Design the fixed half of a worm-driven tilt stage. Its table rolls ±10° about an axis in the air above. Depths and radii are from that axis; x runs along the worm, y along the axis.

- Stands on a flat at depth 102, on M4 threads at (±25, ±25) and 3 mm dowels at (0, ±22).
- Carries two curved rails: outer radius 93.5, y = ±10.5 to ±19, M4 threads at x = ±15.5, y = ±14.
- Worm: axis at depth 94, 12.8 mm across, inserted endways, movable 0.3 mm. Its bearing blocks sit at x = ±32.5, with M3 screws at y = ±9.5.
- Moving parts reach radius 88.8 for |y| under 9.75, and 94.5 beyond |y| = 19.
- A stop block with a 15 mm wide foot, on the side y = 32.5, brings 300 N along x. Its M3 screws are at x = ±3.5, depth 97.15.
- Tilt is read to 0.2° at y = -32.5, against whole degrees.
- Load 40 N. 500 a year.

The rail seats and the clearances under the table are arcs about one distant axis, so I mill the part from 6061-T6 flat bar and cut all the arcs from one zero. It is 65 mm square.

The middle ridge is cut to radius 89.4, 0.6 mm clear of the moving teeth. The rail seats beside it are at 93.5, and the outer floor at 94.9 leaves a 0.4 mm gap under the table. The rail screws come up from below, with their heads sunk 5 mm. The M4 hold-down screws go down 8 mm wide wells onto 4 mm floors.

A 13.5 mm bore runs right through, so the worm slides in from the end and can still be shifted. A 14 mm wide window opens it to the teeth. Only 1.25 mm of metal is left under the bore, which the flat below backs up.

A slot 1 mm deep and 15.06 mm wide keys the stop block, so its screws don't take the side force alone. Black anodising comes before engraving, so the 0.1° vernier shows bright.

CAD program (build123d, mm):

```python
"""Lower cradle."""

from math import asin, cos, degrees, pi, radians, sqrt, tan
from build123d import *

PITCH = {3: 0.5, 4: 0.7, 5: 0.5, 6: 1, 8: 0.75, 9: 0.75, 22: 1}  # ISO metric threads; M5, M8, M9 and M22 are fine
CLEAR = {3: 3.4, 4: 4.5, 6: 6.6}
COUNTERBORE = {3: 6, 4: 8, 6: 11}
TICK_DEPTH, TICK_VEE = 0.15, 60  # lines 0.17 wide
TICK_HALF = TICK_DEPTH * tan(radians(TICK_VEE / 2))
GRID = 25  # the M4 hold-down screws are this far from the middle, in x and in y
DOWEL_D = 3
DOWEL_R = 22
DOWEL_FIT = 0.02
DIAL_Z = 24
DIAL_H = 8
SIDE, STAGE_H, CORNER, SEAM_GAP = 65, 26, 2, 0.4
HALF = SIDE / 2
PIVOT_H = 50  # from the axis down to the top of a second stage, STAGE_H tall, that stands on this one's table
RAIL = 8.5
RAIL_GAP = 1.5
RACE_Y = 19.75
RAIL_SCREW_X, RAIL_SCREW_Y, RAIL_SINK = 15.5, 5, 5
ROLLERS = 8
ROLLER_PITCH = 6
PRELOAD_GAP = 0.5
M3_TAP = 6.5  # blind threads in the cradle
STACK_FLOOR = 4  # under the heads of the stacking screws
MODULE = 0.6
SECTOR_W = 19.5
SECTOR_SCREW_X = 16.3
WORM_H = 8
BORE_D, WINDOW = 13.5, (-22.5, 25, 14, 3.5)  # window: from, to, width, radius
BLOCK_SCREW_Y = 9.5
STRIP_SLOT = 4.3
LOCK_FOOT_W = 15
LOCK_SCREW_X = 3.5
LOCK_SCREW_DROP = 6.65
KEY_DEPTH = 1
KEY_PLAY = 0.06
LUG_SPAN = 10.8
OUTER_Y, INNER_Y = RACE_Y + RAIL_GAP / 2, RACE_Y - RAIL_GAP / 2  # grooved faces of the rails
PIVOT_Z = DIAL_Z + DIAL_H + 2 * STAGE_H + PIVOT_H
VERNIER_TICKS = [(0.9 * i, 1.8 if i % 5 else 3) for i in range(-10, 11) if i]
INDEX_W, INDEX_L = 1.1, 3.4  # the vernier's zero is a wedge


def four(x, y):
    return [(-x, -y), (x, -y), (x, y), (-x, y)]


class Stage:
    """Heights and radii of the tilt stage, from its pivot axis."""

    def __init__(self, name, depth, seam, worm_d, tilt, corner_thread, hollow, heading, flat_side):
        self.name, self.seam, self.worm_d, self.tilt = name, seam, worm_d, tilt
        self.corner_thread, self.hollow, self.flat_side = corner_thread, hollow, flat_side
        self.place = Location((0, 0, PIVOT_Z), (0, 0, heading))
        self.top, self.floor = -depth, -depth - STAGE_H
        self.worm_z = self.floor + WORM_H
        self.wheel = -self.worm_z - worm_d / 2  # pitch radius of the sector
        self.teeth = round(2 * self.wheel / MODULE)  # on the whole circle
        self.helix = asin(MODULE / worm_d)
        self.lead = pi * MODULE / cos(self.helix)
        self.race = seam - 1 - RAIL / 2
        self.back = self.race - RAIL / 2 - 1  # seat of the sector
        self.ridge = self.wheel + 2 * MODULE
        self.slot = seam - 4
        self.slot_angle = tilt + degrees((LUG_SPAN - STRIP_SLOT) / 2 / self.slot)
        self.screw_angle = degrees(asin(SECTOR_SCREW_X / sqrt(depth**2 + SECTOR_SCREW_X**2)))
        self.rollers = [degrees((i - (ROLLERS - 1) / 2) * ROLLER_PITCH / self.race) for i in range(ROLLERS)]
        self.cage_angle = self.rollers[-1] + 1
        self.ticks = [(a, 2 if a % 5 else 3.3 if a else 4.2) for a in range(-tilt - 7, tilt + 8)]
        # Steps across the table's underside and the cradle's top: radius, from y, to y
        self.channels = [(self.race - RAIL / 2, -OUTER_Y - RAIL - PRELOAD_GAP, OUTER_Y + RAIL),
                         (self.back + 0.5, -OUTER_Y, OUTER_Y),
                         (self.back, -SECTOR_W / 2 - 0.25, SECTOR_W / 2 + 0.25)]
        self.ledges = [(self.race + RAIL / 2, INNER_Y - RAIL, HALF), (seam + SEAM_GAP, INNER_Y, HALF)]


LOWER = Stage("Lower", PIVOT_H + STAGE_H, seam=94.5, worm_d=11.6, tilt=10, corner_thread=4, hollow=7, heading=-90, flat_side=180)
UP = (Align.CENTER, Align.CENTER, Align.MIN)
DOWN = (Align.CENTER, Align.CENTER, Align.MAX)
RIGHT, LEFT, FRONT, BACK, BELOW = (0, 90, 0), (0, -90, 0), (90, 0, 0), (-90, 0, 0), (180, 0, 0)


def holes(points, facing, *steps):
    """Stepped holes in a face that looks the given way; each step is (diameter, depth)."""
    with Locations([Location(p, facing) for p in points]):
        for d, depth in steps:
            Cylinder(d / 2, depth, align=DOWN, mode=Mode.SUBTRACT)


def tapped(d, depth):
    return (d, depth), (d - PITCH[d], depth + 2 * PITCH[d])


def band(r0, r1, y0, y1):
    """A ring about the pivot axis."""
    with BuildPart() as ring:
        with BuildSketch(Plane.XZ.offset(-y1)):
            Circle(r1)
            Circle(r0, mode=Mode.SUBTRACT)
        extrude(amount=y1 - y0)
    return ring.part


def engrave(places_and_lengths):
    """Vee lines, each along the z of its place; x is square to the face."""
    for length in sorted({length for _, length in places_and_lengths}):
        with BuildPart(mode=Mode.PRIVATE) as line:
            with BuildSketch():
                Polygon((TICK_DEPTH, 0), (0, TICK_HALF), (-TICK_DEPTH, 0), (0, -TICK_HALF))
            extrude(amount=length)
        with Locations([place for place, long in places_and_lengths if long == length]):
            add(line.part, mode=Mode.SUBTRACT)


s = LOWER

with BuildPart() as cradle:
    with BuildSketch(Plane.XY.offset(s.floor)):
        RectangleRounded(SIDE, SIDE, CORNER)
    extrude(amount=STAGE_H)
    Cylinder(s.ridge, SIDE, rotation=FRONT, mode=Mode.SUBTRACT)
    for radius, y0, y1 in s.ledges:
        add([band(s.back, radius, y0, y1), band(s.back, radius, -y1, -y0)], mode=Mode.SUBTRACT)
    x0, x1, width, radius = WINDOW
    with BuildSketch(Plane.XY.offset(s.worm_z)), Locations(((x0 + x1) / 2, 0)):
        RectangleRounded(x1 - x0, width, radius)
    extrude(amount=STAGE_H, mode=Mode.SUBTRACT)
    holes([(HALF, 0, s.worm_z)], RIGHT, (BORE_D, SIDE))
    for x, facing in ((-HALF, LEFT), (HALF, RIGHT)):
        holes([(x, y, s.worm_z) for y in (-BLOCK_SCREW_Y, BLOCK_SCREW_Y)], facing, *tapped(3, M3_TAP))
    with Locations((0, HALF, s.floor)):
        Box(LOCK_FOOT_W + KEY_PLAY, 2 * KEY_DEPTH, STAGE_H, align=UP, mode=Mode.SUBTRACT)
    holes([(x, HALF - KEY_DEPTH, -s.slot - LOCK_SCREW_DROP) for x in (-LOCK_SCREW_X, LOCK_SCREW_X)], BACK, *tapped(3, M3_TAP))
    holes([(0, y, s.floor) for y in (-DOWEL_R, DOWEL_R)], BELOW, (DOWEL_D + DOWEL_FIT, STAGE_H))
    holes([(x, y, s.floor) for x, y in four(RAIL_SCREW_X, INNER_Y - RAIL_SCREW_Y)], BELOW,
          (COUNTERBORE[4], RAIL_SINK), (CLEAR[4], STAGE_H))
    holes([(x, y, s.top) for x, y in four(GRID, GRID)], (0, 0, 0),
          (COUNTERBORE[4], STAGE_H - STACK_FLOOR), (CLEAR[4], STAGE_H))
    engrave([(Rot(Y=a) * Pos(0, -HALF, -s.seam - SEAM_GAP - length) * Rot(Z=90), length + SEAM_GAP)
             for a, length in VERNIER_TICKS])
    with BuildSketch(Plane.XZ.offset(HALF)), Locations((0, -s.seam)):
        Polygon((0, 0), *[(x, -SEAM_GAP - INDEX_L) for x in (-INDEX_W / 2, INDEX_W / 2)], align=None)
    extrude(amount=-TICK_DEPTH, mode=Mode.SUBTRACT)

result = cradle.part
```
